Rear rotor arm of a folding toy quadcopter, the same piece left and right, 400,000 a year. Heights are from the bottom cover's joint, x outward from the rotor axis.

It folds 137° on a journal at x -37, 5.05 mm across at the top and 5.25 at the foot, in a gap from +0.85 to +7.65. Outside a 6.6 mm step under the journal the hull is open down to -1.35, where the beam swings and the leads pass. A sprung nose 0.7 mm deep bears 4.5 mm from that axis, 111.5° round from the open arm, and must hold both end positions. The rotor shaft runs in two 4 mm bushes; lift enters at +1 through a washer, and the propeller hub starts at +17.3, with blades that sweep as low as +23.9. The motor, 8.5 x 20 mm, stands at x -12.6 on height 0, and its two 0.7 mm leads run to the journal. Cover screws: 1.4 mm, x -12.3, y ±6.8. A guard's fork, 10.2 wide and 4 high from +1.1, with a groove 3.4 wide and 1.8 deep along the middle of its top, slides in from outside between two barbed prongs. Landing: 7.6 N upward at x 7.

One ABS moulding from pivot to bearings keeps motor, shaft and journal in line without any joint between them.

The beam is a channel open downward, 9 mm wide with 1.5 mm walls, so the leads are laid in from below. The eye is 6.5 mm high, 0.15 mm clear above and below. Its walls are about 1.75 mm, or 0.95 behind the notches, where the landing gives at most 7.6 × 44 × 3.6 / 56 = 21.5 MPa. Two notches, 0.85 mm deep, lie at 111.5° on either side. They are 137° apart round the back, and being mirror images they let one arm serve both sides.

A domed pod, 25 mm across with a 1 mm wall, carries a 6.2 mm tube with the bushes pressed in at its ends. Four ribs, 10 mm long and 0.1 mm tight, grip the motor, and a lip stops it at the top. Windows let the can cool. Three openings in the pod's rim admit the guard; ribs between them guide the fork and catch the prongs.

The part in CadQuery (millimetres):

```python
"""Arm. The bottom cover's joint, from which the brief's heights count, lies at z = 31 here."""

import math
import cadquery as cq

WALL = 1.0
DRAFT = 1.0
SHUT_OFF = 3  # lean of an edge along which the halves of a mould shut on each other
CORNER = 0.6
SEAM = 34  # height at which the hull's two shells meet; the guard's height is set from it
SMALL_PILOT = 1.1
SMALL_BOSS = 3.1
SPLAY = 43  # open arm against the long axis
ARM = 37  # pivot to rotor
REAR_FOLD = 180 - SPLAY  # folded, a rear arm lies along the hull
SPIGOT = 1  # depth of a boss in its mate
BEAM, BEAM_TOP, BEAM_BOTTOM, BEAM_WALL = 9, 38.5, 29.8, 1.5
JOURNAL_BORE = 5.4
EYE_BOTTOM = 32
NOTCH_DEPTH, NOTCH_WIDTH, NOTCH_FLANK, NOTCH_FLOOR = 0.85, 1.1, 65, 33.3
ARM_GRIP = (-25, 33.5)
LEAD_SLOT = 0.6
POD = 25
POD_TOP = 47.5
POD_SEAM, COVER_END = 31, -28  # the cover ends short of the hull, and comes off with its two screws
NECK = [(-22.5, BEAM / 2), (-13.5, 9.4), (-4, 11.7)]  # from the beam to the pod, half of it
POD_SCREW = (-12.3, 6.8)  # on both sides
TUBE, TUBE_BOTTOM = 6.2, 32  # holds the bushes
CAGE_SILL, CAGE_WINDOW = 44, 4.6
MODULE = 0.4
PINION_TEETH = 12
GEAR_TEETH = 51
MOTOR_X = -MODULE * (PINION_TEETH + GEAR_TEETH) / 2
MOTOR_D = 8.5
MOTOR_L = 20
MOTOR_Z = POD_SEAM
MOTOR_GRIP, MOTOR_RIB, MOTOR_TIGHT, CAGE = 10, 1, 0.1, 10.7  # warm, the seat grows 0.04 more than the can
DUCT, DUCT_X = 1.7, MOTOR_X - 5.5  # the leads' groove, open toward the can, and its floor
LIP, LIP_WIDTH, LIP_Z = 3.4, 2.4, MOTOR_Z + MOTOR_L + 0.1  # over the can's rim
CAGE_TOP = LIP_Z + 1
SHAFT = 1.96
BUSH = 4
BUSH_LENGTH = 3.5
TIGHT = 0.04
FAN_THICK = 2
FAN_Z = SEAM + 0.1
FORK = 10.2
FORK_TOP = FAN_Z + FAN_THICK
GUIDE, GUIDE_END, KEYWAY = 1.2, -1, (3.4, 1.8)  # the pod's ribs beside the fork; the groove that lets it in one way up only
PRONG = 1.6
PRONG_BARB = 0.55


def lean(height, draft=DRAFT):
    return abs(height) * math.tan(math.radians(draft))


def polar(radius, angle):
    return radius * math.cos(math.radians(angle)), radius * math.sin(math.radians(angle))


def paired(*spots):
    """Each spot on both sides of the centre line."""
    return [(x, side * y) for x, y in spots for side in (1, -1)]


def whole(half):
    """A closed outline from its half."""
    return [*[(x, -y) for x, y in half], *half[::-1]]


def posts(spots, d, root, tip, draft=DRAFT):
    """Round bosses or core pins, d across at the tip and wider toward the root."""
    radii = (d / 2 + lean(tip - root, draft), d / 2)
    height, bottom = abs(tip - root), cq.Vector(0, 0, min(root, tip))
    if draft:
        post = cq.Solid.makeCone(*(radii if tip > root else radii[::-1]), height, bottom)
    else:
        post = cq.Solid.makeCylinder(d / 2, height, bottom)
    return cq.Workplane("XY").pushPoints(spots).eachpoint(lambda loc: post.moved(loc))


def prism(points, root, tip, draft=DRAFT):
    """An outline, drawn at the root, that narrows toward the tip."""
    body = cq.Workplane("XY", origin=(0, 0, root)).polyline(points).close().extrude(abs(tip - root), taper=draft)
    return body.mirror("XY", (0, 0, root)) if tip < root else body


def slab(x0, x1, y0, y1, root, tip, draft=DRAFT):
    return prism([(x0, y0), (x1, y0), (x1, y1), (x0, y1)], root, tip, draft)


def coved(room, radius=CORNER):
    """A pocket with all its corners rounded but those of its mouth, which lies at its bottom."""
    return room.edges("not <Z").fillet(radius)


def sides(shape):
    """A feature and its mirror image across the centre line."""
    return shape.mirror("XZ", union=True)


def notch_angle(fold):
    """The open and the folded notch mirror each other, so that an arm serves on either side."""
    return 180 - fold / 2


def lead_slot(x, y, mouth, floor):
    """Pinches two leads, which go in through a vee."""
    way_in = math.copysign(1, floor - mouth)
    half = [(LEAD_SLOT / 2 + 0.8, mouth - 0.1 * way_in), (LEAD_SLOT / 2, mouth + way_in), (LEAD_SLOT / 2, floor)]
    outline = [(y + u, z) for u, z in half] + [(y - u, z) for u, z in half[::-1]]
    return cq.Workplane("YZ", origin=(x, 0, 0)).polyline(outline).close().extrude(1, both=True)


def beam(start, end):
    """The arm's beam above the cover."""
    half, bevel = BEAM / 2, 1.2
    outline = [(half, POD_SEAM), (half - lean(BEAM_TOP - bevel - POD_SEAM, 0.6), BEAM_TOP - bevel), (half - bevel, BEAM_TOP)]
    outline += [(-y, z) for y, z in outline[::-1]]
    return cq.Workplane("YZ", origin=(start, 0, 0)).polyline(outline).close().extrude(end - start)


def beam_sole(start, end):
    """The beam's sole, under the cover's seam."""
    top, bottom = BEAM / 2, BEAM / 2 - lean(POD_SEAM - BEAM_BOTTOM, 5)
    outline = [(-bottom, BEAM_BOTTOM), (bottom, BEAM_BOTTOM), (top, POD_SEAM), (-top, POD_SEAM)]
    return cq.Workplane("YZ", origin=(start, 0, 0)).polyline(outline).close().extrude(end - start)


def neck(wall, tip, draft):
    """The shoulders between beam and pod."""
    outline = [(NECK[0][0] - 2 + wall, NECK[0][1] - 1.1 - 0.6 * wall), (NECK[1][0] + 0.4 * wall, NECK[1][1] - wall), (NECK[2][0], NECK[2][1] - wall)]
    return prism(whole(outline), POD_SEAM, tip, draft)


def pod_top(wall=0.0):
    """Dome and shoulders; with a wall, the room inside them."""
    radius = POD / 2 - wall
    step = [(radius - 0.2, BEAM_TOP + 0.3 - 0.4 * wall), (radius - 1.1, BEAM_TOP + 1.2 - 0.4 * wall)]
    outline = (
        cq.Workplane("XY")
        .moveTo(0, POD_TOP - 1.5 - wall)
        .lineTo(0, POD_SEAM)
        .lineTo(radius, POD_SEAM)
        .lineTo(*step[0])
        .lineTo(*step[1])
        .lineTo(radius - 1.3, 42 - 0.1 * wall)
        .radiusArc((8 - 0.2 * wall, 45.2 - wall), -(3.8 - wall))
        .close()
    )
    corner = step[0 if wall else 1]  # the hollow side of its step
    dome = cq.Sketch().face(outline.val()).vertices(cq.selectors.NearestToPointSelector((*corner, 0))).fillet(CORNER)
    body = cq.Workplane("XZ").placeSketch(dome).revolve(360, (0, 0, 0), (0, 1, 0))
    shoulders = neck(wall, BEAM_TOP - wall, 1)
    return body.union(coved(shoulders) if wall else shoulders)


def motor_seat():
    """A drafted bore with four straight ribs that grip the can, each with a lead-in; the leads' groove slits it from end to end."""
    grip, grip_top = (MOTOR_D - MOTOR_TIGHT) / 2, POD_SEAM + MOTOR_GRIP
    groove = (DUCT_X, MOTOR_X, -DUCT / 2, DUCT / 2)
    rib = (
        cq.Workplane("XZ")
        .polyline([(grip + 0.4, POD_SEAM), (grip + 0.4, grip_top), (grip, grip_top), (grip, POD_SEAM + 0.8)])
        .close()
        .extrude(MOTOR_RIB / 2, both=True)
    )
    seat = (
        posts([(MOTOR_X, 0)], MOTOR_D + 0.1, POD_SEAM, grip_top, 0.6)
        .union(posts([(MOTOR_X, 0)], MOTOR_D + 0.1, CAGE_TOP, grip_top, 0.6))
        .union(slab(*groove, POD_SEAM, grip_top, 0.6))
        .union(slab(*groove, CAGE_TOP, grip_top, 0.6))
        .union(slab(DUCT_X - 1.5, *groove[1:], POD_SEAM, BEAM_TOP - BEAM_WALL, 0.6))  # out into the beam
    )
    for angle in (45, 135, 225, 315):
        seat = seat.cut(rib.rotate((0, 0, 0), (0, 0, 1), angle).translate((MOTOR_X, 0, 0)))
    return seat


def lip_taper():
    """The lip's flanks, which lean on down with the blade of the mould that forms its underside."""
    grow = lean(LIP_Z - POD_SEAM, SHUT_OFF)
    return slab(MOTOR_X + LIP - 0.3 - grow, MOTOR_X + CAGE, -LIP_WIDTH / 2 - grow, LIP_WIDTH / 2 + grow, POD_SEAM, CAGE_TOP, SHUT_OFF)


def lip_groove():
    """Where the mould reaches up under the lip; it closes in to the can's size at the top."""
    return posts([(MOTOR_X, 0)], MOTOR_D, POD_SEAM, LIP_Z, 0.55).intersect(lip_taper())


GUIDE_Y = FORK / 2 + 0.1
PRONG_Y = GUIDE_Y + GUIDE + 0.15
GUARD_WINDOWS = [(-GUIDE_Y, GUIDE_Y), *[sorted(side * y for y in (GUIDE_Y + GUIDE, PRONG_Y + PRONG + PRONG_BARB + 0.4)) for side in (1, -1)]]


def guard_windows():
    """For the guard's fork and its two prongs. Their mouths, where the halves of the mould shut, lean more than the guides behind them."""
    top = FORK_TOP + 0.1
    grow, behind = lean(top - POD_SEAM, SHUT_OFF), posts([(0, 0)], POD - 1.5 * WALL, top, POD_SEAM, 0.5)
    windows = []
    for y0, y1 in GUARD_WINDOWS:
        mouth = slab(6, POD / 2 + 3, y0 - grow, y1 + grow, POD_SEAM, top, SHUT_OFF).cut(behind)
        windows.append(slab(6, POD / 2 + 3, y0, y1, POD_SEAM, top, 0.5).union(mouth))
    return windows


def arm_channel():
    half = BEAM / 2 - BEAM_WALL
    return coved(slab(-ARM + BEAM / 2, MOTOR_X, -half, half, BEAM_BOTTOM, BEAM_TOP - BEAM_WALL, 0.6), BEAM_WALL / 2)


def cage_windows():
    """The two cooling windows of the motor's cage."""
    return slab(MOTOR_X - CAGE_WINDOW / 2 - 0.3, MOTOR_X + CAGE_WINDOW / 2 + 0.3, -7, 7, CAGE_TOP, CAGE_SILL, 2)


# the beam's webs run on to the motor's sleeve; ribs guide the guard's fork and hold it down
inside = (
    slab(NECK[0][0] - 2, MOTOR_X - 2, -BEAM / 2, BEAM / 2, BEAM_TOP, POD_SEAM, 0.8)
    .cut(arm_channel())
    .union(posts([(MOTOR_X, 0)], CAGE + 0.2, POD_TOP, POD_SEAM, 0.9))
    .union(sides(slab(GUIDE_END - 0.15, POD / 2, GUIDE_Y - 0.13, GUIDE_Y + GUIDE + 0.13, POD_TOP - 1, POD_SEAM, 0.5)))
    .union(sides(slab(-0.6, 0.6, 2, GUIDE_Y + 0.5, POD_TOP - 1, FORK_TOP + 0.1, 0.7)))
    .intersect(pod_top(WALL / 2))
)

arm = (
    pod_top()
    .union(beam(2 - ARM, NECK[0][0] + 3))
    .union(beam_sole(2 - ARM, COVER_END - 0.2))
    .cut(pod_top(WALL))
    .cut(arm_channel())
    .cut(slab(-ARM, -ARM + BEAM / 2 + 0.3, -BEAM, BEAM, BEAM_BOTTOM, EYE_BOTTOM, 0))
    .union(posts([(-ARM, 0)], BEAM - 0.16, EYE_BOTTOM, BEAM_TOP, 0.7))
    .union(posts([(0, 0)], TUBE, POD_TOP - 2, TUBE_BOTTOM, 0.9))
    .union(posts([(0, 0)], TUBE + 0.4, POD_TOP - 2.2, POD_TOP, 10))
)
roots = cq.selectors.BoxSelector((-TUBE, -TUBE, POD_TOP - 4), (TUBE, TUBE, POD_TOP - 1), boundingbox=True)
arm = arm.edges("%CIRCLE").edges(roots).fillet(CORNER)  # where the bearing tube passes through the dome
arm = (
    arm.union(inside)
    .union(posts([(MOTOR_X, 0)], CAGE, BEAM_TOP - WALL / 2, CAGE_TOP, 0.9))
    .union(slab(DUCT_X - 1.2, MOTOR_X - 4, -DUCT / 2 - 1.2, DUCT / 2 + 1.2, BEAM_TOP - WALL / 2, CAGE_TOP - 1, 0.6))  # duct of the leads
    .union(slab(ARM_GRIP[0] - 0.55, ARM_GRIP[0] + 0.55, WALL - BEAM / 2, BEAM / 2 - WALL, BEAM_TOP - WALL, POD_SEAM + 0.5))
    .union(posts(paired(POD_SCREW), SMALL_BOSS + 0.7, BEAM_TOP - WALL / 2, POD_SEAM))
    .union(posts(paired(POD_SCREW), SMALL_BOSS - 0.2, POD_SEAM, POD_SEAM - SPIGOT, 0))
)

hollows = motor_seat().union(cage_windows())
for window in guard_windows():
    hollows = hollows.union(window)
notch = prism(whole([(BEAM / 2 + out, NOTCH_WIDTH / 2 + lean(1, 90 - NOTCH_FLANK) * out) for out in (-NOTCH_DEPTH, 0.3)]), BEAM_TOP, NOTCH_FLOOR, 0.5)
hollows = (
    hollows.union(lead_slot(ARM_GRIP[0], 0, POD_SEAM + 0.5, ARM_GRIP[1] + 1))
    .union(posts([(-ARM, 0)], JOURNAL_BORE - 0.05, EYE_BOTTOM, BEAM_TOP, 0.5))
    .union(posts([(-ARM, 0)], JOURNAL_BORE, EYE_BOTTOM, EYE_BOTTOM + 0.3, 45))
    .union(sides(notch.rotate((0, 0, 0), (0, 0, 1), notch_angle(REAR_FOLD)).translate((-ARM, 0, 0))))
    .union(posts(paired(POD_SCREW), SMALL_PILOT - 0.05, POD_SEAM - SPIGOT, BEAM_TOP - 1.5, 0.5))
)
for end, way_in in ((TUBE_BOTTOM, 1), (POD_TOP, -1)):
    hollows = (
        hollows.union(posts([(0, 0)], BUSH - TIGHT, end, end + way_in * BUSH_LENGTH, 0))
        .union(posts([(0, 0)], BUSH - TIGHT, end, end + way_in * 0.3, 30))
        .union(posts([(0, 0)], SHAFT + 1, end, (POD_TOP + TUBE_BOTTOM) / 2))
    )
hollows = hollows.union(posts([polar(6.4, a) for a in (0, 33, -33, 128, -128)], 2.4, POD_TOP - 5, POD_TOP, 0))

key = slab(POD / 2 - 2.6, POD / 2 - 0.6, -0.6, 0.6, 43, FORK_TOP - KEYWAY[1] + 0.3, 0.6).intersect(pod_top(WALL / 2))  # in the fork's groove
lip = slab(MOTOR_X + LIP, MOTOR_X + MOTOR_D / 2 + 0.6, -LIP_WIDTH, LIP_WIDTH, CAGE_SILL - 2, CAGE_TOP, 0).intersect(lip_taper())
arm = arm.cut(hollows).union(key).union(lip)
arm = arm.cut(lip_groove())  # leaves a lip over the can

result = arm
```
